In a dry clutch built into a belt pulley, this ring is squeezed by nine springs against a lined disc, at up to 1,900 r/min. Measured back from the lining's face, the springs' feet stand at 33 mm and the pulley's hub, which must stop the ring after 3 mm of opening, at 15. The springs are 26 mm across, 29 long when fitted, on a 74 mm radius, and push with 2.7 kN in all when the clutch is open. The lining runs from 130 to 190 mm in diameter, and the disc's 36 mm hub needs room inside. Three 12 mm pillars on a 40 mm radius pull the ring open, each by an M6 countersunk screw. They slide in the pulley's web and also turn the ring with it, which takes half of the clutch's 75 Nm. The need is 200 a year.

Grey iron rubs well against linings and soaks up heat. At 200 a year I turn the ring from continuous-cast bar, which is sound throughout and needs no pattern.

The thickness follows from the stop: 15 less 3 leaves 12 mm. The outside is 190 mm, like the lining, and the 52 mm bore clears the disc's hub by 8 mm all round.

Nine pockets of 27 mm hold the springs against being thrown outward. They are 8 mm deep, which leaves 4 mm of iron and puts the springs at their fitted length. They lie right behind the lining, so the push goes almost straight through.

The three screws carry 0.9 kN each. Their heads are sunk flush and end 47 mm from the axis, inside the lining's 65 mm, so they never touch the friction face. With the clutch shut, each pillar pushes the ring round with 37.5 Nm / 40 mm / 3 = 0.3 kN. The screws clamp the pillars to the ring with some 7 kN each, so friction holds that.

The model, in build123d:

```python
"""Pressure plate. z runs along the axis toward the lining, whose face is at z = 231; the brief's distances run back from there."""

import math
from build123d import *

def polar(radius, angle, centre=(0, 0)):
    return centre[0] + radius * math.cos(math.radians(angle)), centre[1] + radius * math.sin(math.radians(angle))


SUNK_HEAD = 2.24
CLEAR = {6: 6.6, 8: 9, 10: 11, 12: 13.5, 16: 17.5, 20: 22}
PLATE_BACK = 219
PLATE_FACE = 231
PLATE_BORE = 52
DISC_D = 190
CLUTCH_SPRINGS = 9
CLUTCH_SPRING_R = 74
SPRING_POCKET_D = 27
SPRING_HEAD = 227
PILLARS = 3
PILLAR_R = 40
PILLAR_SCREW = 6
PRESSURE_PLATE = [(PLATE_BORE, PLATE_BACK, 0.5), (DISC_D, PLATE_BACK, 1), (DISC_D, PLATE_FACE, 0.5), (PLATE_BORE, PLATE_FACE, 0.5)]
BASE = (Align.CENTER, Align.CENTER, Align.MIN)


def half_section(profile):
    with BuildSketch(Plane.XZ, mode=Mode.PRIVATE) as section:
        Polygon(*[(d / 2, z) for d, z, *_ in profile], align=None)
        for d, z, *edge in profile:
            if edge:
                corner = section.vertices().sort_by_distance((d / 2, z, 0))[0]
                chamfer(corner, edge[0]) if edge[0] > 0 else fillet(corner, -edge[0])
    return section.sketch


def ring_of(radius, count, phase=0):
    return [polar(radius, phase + 360 * k / count) for k in range(count)]


with BuildPart() as pressure:
    revolve(half_section(PRESSURE_PLATE), Axis.Z)
    with Locations(*[(*p, PLATE_BACK) for p in ring_of(CLUTCH_SPRING_R, CLUTCH_SPRINGS)]):
        Cylinder(SPRING_POCKET_D / 2, SPRING_HEAD - PLATE_BACK, align=BASE, mode=Mode.SUBTRACT)
    with Locations(*[(*p, PLATE_FACE) for p in ring_of(PILLAR_R, PILLARS)]):
        CounterSinkHole(CLEAR[PILLAR_SCREW] / 2, SUNK_HEAD * PILLAR_SCREW / 2, PLATE_FACE - PLATE_BACK, 90)

result = pressure.part
```
